A docking lever in our blade server turns on a shoulder screw that is threaded into a standoff on the tray. Design the piece that goes between them and carries the lever's side load into the tray.

Heights are from the top of the tray's floor, which is 1 mm steel. The standoff is 4.2 mm in diameter, threaded M3, and ends at 2 mm. The screw's 4 mm shoulder must land at 3.5 mm; the lever turns on it between 3.6 and 5.6 mm. The tray's side wall is 5.5 mm from the axis.

When someone pulls 100 N at one end of the handle, the pivot takes about 350 N sideways, 4.6 mm up. Left to itself, the standoff would tear at its small root. Indoor air, no lubrication. There are three pivots in a server, so we need 150,000 a year.

The load tips the pivot with 350 x 4.6 = 1,610 N·mm. On the standoff's own 2.1 mm radius that means about 770 N of lift at its root. A cup that stands over the standoff and bears on the floor out to a radius of 4.3 mm halves this to about 375 N, and still clears the wall by 1.2 mm.

The hollow is 4.4 mm wide and 2.2 mm deep, so it clears the standoff by 0.1 mm all round and 0.2 mm on top. The screw then clamps the cup to the floor and not to the standoff. The roof is 1.3 mm thick and brings the top to 3.5 mm. Its 3.2 mm bore passes the M3 thread but stops the 4 mm shoulder.

At 150,000 a year it is cold-headed from C10C steel with its hollow, then pierced and nickel plated. The plain round shape has no undercut.

CAD program (CadQuery, mm):

```python
"""Pivot seat. A cup over the pivot's standoff: it spreads the lever's moment over the tray's floor.
Heights here are from the underside of the tray's floor, 1 mm below the brief's datum."""

import cadquery as cq

SHEET = 1
LEVER_Z = 4.6
SEAT_BORE, SEAT_PROFILE = 3.2, [(0, 3.2), (2.2, 3.2), (2.2, SHEET), (4.3, SHEET), (4.3, LEVER_Z - 0.1), (0, LEVER_Z - 0.1)]

seat = (
    cq.Workplane("XZ")
    .polyline(SEAT_PROFILE)
    .close()
    .revolve(360, (0, 0, 0), (0, 1, 0))
    .faces(">Z")
    .workplane(origin=(0, 0, 0))
    .hole(SEAT_BORE)
)

result = seat
```
